- Job: the driven screw of an actuator. It turns in a ball joint, tilts with it, and moves a nut that swings a lever.
- Datum: the ball's centre; "behind" is toward the motor.
- Coupling hub: bore Ø9 with a 3 mm keyway, 33.7 to 49.7 mm behind.
- Lock nut: M12 × 1, 13 to 31 mm behind; it tightens against a step at 13 mm.
- Bush in the ball: Ø16 × 25, centred.
- Collar: bore Ø16, from 13 to 37 mm ahead, backed by the spindle there. An M6 set screw at 30 mm keeps it from turning.
- Nut: Tr 12 × 3, right-hand, threaded over 24 mm. Its middle travels from 100 to 124.7 mm ahead. Ø17 reliefs at both ends meet stops 0.5 mm beyond the travel; the far stop is a Ø15 washer on an M5 × 12 screw.
- Lever round the nut: 68 mm wide, passage Ø30, its far mouth drawn out 5 mm to one side, 10 mm deep, where the washer passes; tilted 14° at the near end and 12° the other way at the far end.
- Loads: 440 N, 0.6 Nm, 2.4 Nm peak, 750 rpm.
- 120 a year.

One slender shaft has to be journal, thrust shoulder, stop and screw. I turn it from heat-treated 42CrMo4 against a centre, 186.9 mm long, and grind the journal to Ø15.96 for 0.04 mm of running play.

A Ø20 shoulder backs the collar. Ahead of it the shaft necks down to Ø9: with the lever tilted 14°, the edge of its passage comes within 15 × cos 14° − 33.5 × sin 14° = 6.5 mm of the axis, so a Ø14 shaft would foul. The neck's ends have 1.5 mm fillets. A Ø14 land then enters the nut's relief as the near stop, and a run-out groove follows before the thread. The tip is tapped M5 for the far stop.

The set screw meets a flat, so its burr cannot jam the collar. At the key seat a core of Ø7.2 remains; 2.4 Nm stresses it to about 33 MPa.

CAD program (build123d, mm):

```python
"""Spindle, along Z: z = 0 is its end in the coupling hub, 49.7 mm behind the ball's centre, and z runs ahead.

BALL_AT, NUT_AT and the like are stations from the motor's flange face, 83 mm behind the ball's centre.
"""

from collections import namedtuple
from math import hypot, radians, sin, tan
from build123d import *

Tap = namedtuple("Tap", "d pitch depth drilled")  # a tapped hole: thread, its pitch, its depth, the depth of the tap drill
RUN = 0.04  # play of a plain bearing, taken off the shaft
KEY_W = 3
KEY_SEAT_L = 8.2
KEY_SEAT = 1.8
SEAM = 0.3
SHAFT_END_D = 9
SHAFT_SHOULDER = 4.5
HOUSING_L = 52
PLATE_T = 12
BLOCK_W = 38
BALL_W = 25
BALL_AT = HOUSING_L + PLATE_T + BLOCK_W / 2
HUB_L = 16
DISC_L = 12
DISC_GAP = 0.4
DISC_AT = SHAFT_SHOULDER + HUB_L + DISC_GAP
THRUST_W = 10
SHIM_T = 0.5
COLLAR_W = 14
SET_SCREW_L = 8
SET_SCREW_ANGLE = 105
SET_SEAT_W, SET_SEAT_R = 8, 7.5  # on this flat the set screw only stops the collar turning
JOURNAL_D = 16
JOURNAL_L = 26
LOCK_THREAD = 12
LOCK_RELIEF_D = 10.4
LOCK_RELIEF_W = 3
SPINDLE_AT = DISC_AT + DISC_L + DISC_GAP
JOURNAL_AT = BALL_AT - JOURNAL_L / 2
COLLAR_AT = BALL_AT + BALL_W / 2 + THRUST_W + SHIM_T
ARM = 55
SWING, SWING_END = -14, 12  # degrees off square: as drawn, at the inner end of the stroke
ROLL = -8  # degrees the nut is turned about the spindle, as drawn; here it only sets where the thread starts
STROKE = round(ARM * (sin(radians(SWING_END)) - sin(radians(SWING))), 1)
SPINDLE_D, SHOULDER_AT, SPINDLE_NECK_D, NECK_FILLET = 20, 141, 9, 1.5
THREAD_D, LEAD, FLANK, CREST_PLAY, FLANK_PLAY = 12, 3, 15, 0.25, 0.06
PITCH_D, ROOT_D, NUT_CORE_D = THREAD_D - LEAD / 2, THREAD_D - LEAD - 2 * CREST_PLAY, THREAD_D - LEAD
NUT_AT = 183
NUT_THREAD_L = 24
OVERTRAVEL = 0.5  # from each end of the stroke to its stop
STOP_D, STOP_L, RUN_OUT_L = 14, 12, 5
STOP_TAP = Tap(5, 0.8, 12, 14.5)
STOP_AT = NUT_AT - NUT_THREAD_L / 2 - OVERTRAVEL
SPINDLE_END = NUT_AT + NUT_THREAD_L / 2 + STROKE + OVERTRAVEL


def chamfered(points):
    """(d, z) points; a third number breaks that corner by so much."""
    out = []
    for i, (d, z, *edge) in enumerate(points):
        for d2, z2, *_ in (points[i - 1], points[(i + 1) % len(points)]) if edge else ():
            share = edge[0] / hypot((d2 - d) / 2, z2 - z)
            out.append((d + (d2 - d) * share, z + (z2 - z) * share))
        out += [] if edge else [(d, z)]
    return out


def half_section(points):
    """The sketch of a turned piece about Z, through (d, z) points."""
    with BuildSketch(Plane.XZ) as section:
        with BuildLine():
            Polyline([(d / 2, z) for d, z in chamfered(points)], close=True)
        make_face()
    return section.sketch


def drill_point(d):
    return d / 2 / tan(radians(59))


def tapped_hole(tap, flat=False):
    """A blind tapped hole that runs down from z = 0, to a drill's point or a flat floor."""
    core = tap.d - tap.pitch
    point = 0 if flat else drill_point(core)
    with BuildPart() as hole:
        revolve(half_section([(0, 0), (tap.d, 0), (tap.d, -tap.depth), (core, -tap.depth), (core, -tap.drilled), (0, -tap.drilled - point)]), Axis.Z)
    return hole.part


def groove_width(d, inside):
    """Width of the trapezoidal thread's groove at diameter d."""
    return LEAD / 2 + FLANK_PLAY + (PITCH_D - d if inside else d - PITCH_D) * tan(radians(FLANK))


def thread_turn(inside):
    """One right-hand turn of the thread's groove, which starts on +X at z = 0."""
    root, mouth = (THREAD_D + 2 * CREST_PLAY, NUT_CORE_D - 0.4) if inside else (ROOT_D, THREAD_D + 0.4)
    groove = half_section([(d, side * groove_width(d, inside) / 2) for d, side in ((root, -1), (mouth, -1), (mouth, 1), (root, 1))])
    with BuildPart() as turn:
        sweep(groove, path=Edge.make_helix(LEAD, LEAD, PITCH_D / 2), is_frenet=True)
    return turn.part


def key_seat(z):
    """The sketch of a key seat's floor in a shaft end, on its +X side."""
    with BuildSketch(Plane.YZ.offset(SHAFT_END_D / 2 - KEY_SEAT)) as seat:
        with Locations((0, z)):
            SlotOverall(KEY_SEAT_L, KEY_W, rotation=90)
    return seat.sketch


def stepped(steps, edge=SEAM):
    """The (d, z) outline of a stepped shaft, each step with a lead-in on its free side."""
    points = [(0, steps[0][1])]
    for k, (d, z0, z1) in enumerate(steps):
        before, after = (steps[n][0] if 0 <= n < len(steps) else 0 for n in (k - 1, k + 1))
        points += [(d, z0, edge) if d > before + edge else (d, z0), (d, z1, edge) if d > after + edge else (d, z1)]
    return points + [(0, steps[-1][2])]


SPINDLE_STEPS = [(d, x0 - SPINDLE_AT, x1 - SPINDLE_AT) for d, x0, x1 in (  # diameter, from, to
    (SHAFT_END_D, SPINDLE_AT, SPINDLE_AT + HUB_L),
    (LOCK_THREAD, SPINDLE_AT + HUB_L, JOURNAL_AT - LOCK_RELIEF_W),
    (LOCK_RELIEF_D, JOURNAL_AT - LOCK_RELIEF_W, JOURNAL_AT),
    (JOURNAL_D - RUN, JOURNAL_AT, COLLAR_AT + COLLAR_W),
    (SPINDLE_D, COLLAR_AT + COLLAR_W, SHOULDER_AT),
    (SPINDLE_NECK_D, SHOULDER_AT, STOP_AT - STOP_L),
    (STOP_D, STOP_AT - STOP_L, STOP_AT),
    (ROOT_D - 0.1, STOP_AT, STOP_AT + RUN_OUT_L),
    (THREAD_D, STOP_AT + RUN_OUT_L, SPINDLE_END))]
SPINDLE_KEY_AT = HUB_L / 2
SET_SEAT_Z = COLLAR_AT + COLLAR_W / 2 - SPINDLE_AT
THREAD_EDGE = 1.5
SPINDLE_GROOVE_Z = NUT_AT - SPINDLE_AT + LEAD / 2 + LEAD * (SET_SCREW_ANGLE - ROLL) / 360


def spindle_outline():
    points = stepped(SPINDLE_STEPS)
    return points[:-3] + [(d, z, THREAD_EDGE) for d, z, _ in points[-3:-1]] + points[-1:]


(neck, *neck_ends), (_, start, end) = SPINDLE_STEPS[-4], SPINDLE_STEPS[-1]
first = SPINDLE_GROOVE_Z - LEAD * round((SPINDLE_GROOVE_Z - start) / LEAD + 1)
turn = thread_turn(inside=False)
with BuildPart() as spindle:
    revolve(half_section(spindle_outline()), Axis.Z)
    roots = spindle.edges().filter_by(GeomType.CIRCLE).filter_by(lambda edge: abs(edge.radius - neck / 2) < 0.01)
    fillet([edge for edge in roots if any(abs(edge.arc_center.Z - z) < 0.01 for z in neck_ends)], NECK_FILLET)
    extrude(key_seat(SPINDLE_KEY_AT), KEY_W, mode=Mode.SUBTRACT)
    with BuildSketch(Plane.YZ.offset(SET_SEAT_R)):
        with Locations((0, SET_SEAT_Z)):
            Rectangle(SPINDLE_D, SET_SEAT_W)
    extrude(amount=SET_SCREW_L, mode=Mode.SUBTRACT)
    for k in range(round((end - first) / LEAD) + 1):
        with Locations((0, 0, first + k * LEAD)):
            add(turn, mode=Mode.SUBTRACT)
    with Locations((0, 0, end)):
        add(tapped_hole(STOP_TAP), mode=Mode.SUBTRACT)

result = spindle.part
```
